- Earths a transceiver's metal body to all four walls of its cage, with 4 to 9 N on each wall, through repeated insertion.
- Datum: x rearward from the stop, y and z from the body's centre; mm.
- Neck it sits on: x 0–9, 13.25 x 8.25, corners broken 0.45. Ahead of it the nose is 13.7 wide. Behind it the body is 13.55 x 8.55, and the piece must not stand above that except at its contacts.
- Groove, 0.3 deep, x 0–1.6, in the neck's sides and underside.
- Cage inside: 14.0 x 8.95, entered rear end first.
- Pockets in the top: x 5.8–6.9, from y ±4.5 outward, 0.85 deep from the body's top.
- Slots in the underside: x 7.4–9.0, y ±1.07 to ±1.67, right through the 0.65 floor into the hollow body; their outer edges are broken 0.45.
- Keep the underside clear within y ±2, from x 0 to 7, for a moving latch.
- It goes on last, over the finished body.
- 200,000 a year.

A closed ring cannot pass the larger body behind the neck, so this is an open band, spread and lowered from above. Stainless 301 strip, 0.12 thick, is pierced in a progressive die and wrapped on a multi-slide.

The gap underneath is 4.3 wide and clears the latch. Each end turns up as a claw into its slot, so the band cannot spread. Two tabs, bent down 24 degrees into the top pockets, fix it along x.

There are four fingers above, three on each side and four below. They rise forward from roots at x 3.6, so the cage rides up a gentle slope on entry. Their tips bend back inward and do not catch on the way out. Over the crests the band measures 14.55 by 9.47, so each finger gives about 0.27.

Estimated forces are 4.0 to 8.4 N a wall between loose and tight cages. In a tight cage the roots come close to yield, so this needs testing.

The model, in CadQuery:

```python
"""Finger collar. A band that is sprung over the neck from above: a row of fingers on each face, two tabs on top and two claws underneath."""

from math import cos, radians, sin, tan
import cadquery as cq

BODY_W = 13.55
BODY_H = 8.55
NECK_L = 9
NECK_STEP = 0.15  # the collar lies sunk in the neck
STRIP, BEND_R, ARCH_R, COLLAR_END = 0.12, 0.5, 0.8, NECK_L - 0.05
COLLAR_W, COLLAR_H = BODY_W + 2 * (STRIP - NECK_STEP), BODY_H + 2 * (STRIP - NECK_STEP)
SLIT, SLIT_X, MIDDLE_SLIT_X, ROOT_X, TIP_X = 0.3, 3.6, 4.1, 3.4, 0.4
RAISED_FINGER = [(SLIT_X, 0), (ROOT_X, 0), (0.8, 0.58), (TIP_X, 0.48)]  # middle line: along x, outward from the band
ARCHED_FINGER = [(SLIT_X, 0), (ROOT_X, 0), (1, 0.57), (TIP_X, 0.33)]  # at the sides: 14.55 over their crests, to SFF-8432
LOW_FINGER = [(SLIT_X, 0), (ROOT_X, 0), (1, 0.45), (TIP_X, 0.25)]  # underneath
TOP_PITCH, SIDE_PITCH = 3.05, 2.3
TOP_FINGERS = [k * TOP_PITCH for k in (-1.5, -0.5, 0.5, 1.5)]
SIDE_FINGERS = [k * SIDE_PITCH for k in (-1, 0, 1)]
UNDER_Y, UNDER_PITCH = 4.05, 2.05  # the underside is open for the moving latch
CLAW_X = 7.5
CLAW_Y = 1.55
CLAW_L = 0.95
UNDER_FINGERS = [way * (UNDER_Y + k * UNDER_PITCH) for way in (1, -1) for k in (-0.5, 0.5)]
RELIEF_L, RELIEF = 1.8, 0.7  # windows across the four corners
TAB_X, TAB_Y, TAB_W, TAB_ANGLE, TAB_SLIT = 6.35, 4.6, 0.9, 24, 0.2
TAB_L = COLLAR_W / 2 - RELIEF - TAB_Y


def block(x0, x1, width, z0, z1):
    """A box between two stations and two heights, centred on y."""
    return cq.Workplane("XY", origin=(x0, 0, z0)).box(x1 - x0, width, z1 - z0, centered=(False, True, False))


def ribbon(workplane, points, thickness, radius):
    """The section of a strip that is bent along these points of its middle."""
    middle = [cq.Vector(x, y) for x, y in points]
    runs = [(b - a).normalized() for a, b in zip(middle, middle[1:])]
    stations = [(middle[0], runs[0])]
    for corner, before, after in zip(middle[1:], runs, runs[1:]):
        reach = (radius + thickness / 2) * tan(before.getAngle(after) / 2)
        stations += [(corner - before * reach, before), (corner + after * reach, after)]
    stations.append((middle[-1], runs[-1]))

    left = [(p.x - d.y * thickness / 2, p.y + d.x * thickness / 2) for p, d in stations]
    right = [(p.x + d.y * thickness / 2, p.y - d.x * thickness / 2) for p, d in stations]
    section = workplane.moveTo(*right[0])
    for side in (left, right[::-1]):
        section = section.lineTo(*side[0]).lineTo(*side[1])
        for bend_end, run_end in zip(side[2::2], side[3::2]):
            section = section.tangentArcPoint(bend_end, relative=False).lineTo(*run_end)
    return section.close()


half_w, half_h, flap_y = (COLLAR_W - STRIP) / 2, (COLLAR_H - STRIP) / 2, UNDER_Y - UNDER_PITCH + SLIT / 2
claw = [(flap_y, -half_h), (CLAW_Y, -half_h), (CLAW_Y, CLAW_L - half_h)]
tab = [(TAB_Y - TAB_SLIT, half_h), (TAB_Y, half_h), (TAB_Y + TAB_L * cos(radians(TAB_ANGLE)), half_h - TAB_L * sin(radians(TAB_ANGLE)))]

band = cq.Workplane("YZ", origin=(SLIT_X, 0, 0))
bore = band.rect(COLLAR_W - 2 * STRIP, COLLAR_H - 2 * STRIP).extrude(COLLAR_END - SLIT_X).edges("|X").fillet(BEND_R)
collar = (
    band.rect(COLLAR_W, COLLAR_H)
    .extrude(COLLAR_END - SLIT_X)
    .edges("|X")
    .fillet(BEND_R + STRIP)
    .cut(bore)
    .cut(block(0, MIDDLE_SLIT_X, SLIT, 0, COLLAR_H))
    .cut(block(0, NECK_L, 2 * flap_y, -COLLAR_H, 0))
)
reliefs = (
    cq.Workplane("XY", origin=(TAB_X, 0, 0))
    .pushPoints([(0, y, z) for y in (-COLLAR_W / 2, COLLAR_W / 2) for z in (-COLLAR_H / 2, COLLAR_H / 2)])
    .box(RELIEF_L, 2 * RELIEF, 2 * RELIEF)
)
tab_windows = (
    cq.Workplane("XY", origin=(TAB_X, 0, half_h))
    .pushPoints([(0, -COLLAR_W / 2), (0, COLLAR_W / 2)])
    .box(TAB_W + 2 * TAB_SLIT, COLLAR_W - 2 * (TAB_Y - TAB_SLIT), 2 * STRIP)
)
collar = collar.cut(reliefs).cut(tab_windows)

for line, x, width in ((tab, TAB_X, TAB_W), (claw, (CLAW_X + COLLAR_END) / 2, COLLAR_END - CLAW_X)):
    strip = ribbon(cq.Workplane("YZ", origin=(x, 0, 0)), line, STRIP, BEND_R).extrude(width / 2, both=True)
    collar = collar.union(strip).union(strip.mirror("XZ"))

for turn, out, line, places, pitch in (
        (90, half_h, RAISED_FINGER, TOP_FINGERS, TOP_PITCH), (-90, half_h, LOW_FINGER, UNDER_FINGERS, UNDER_PITCH),
        (0, half_w, ARCHED_FINGER, SIDE_FINGERS, SIDE_PITCH), (180, half_w, ARCHED_FINGER, SIDE_FINGERS, SIDE_PITCH)):
    for at in places:
        finger = ribbon(cq.Workplane("XY", origin=(0, out, at)), line, STRIP, ARCH_R).extrude((pitch - SLIT) / 2, both=True)
        collar = collar.union(finger.rotate((0, 0, 0), (1, 0, 0), turn))

result = collar
```
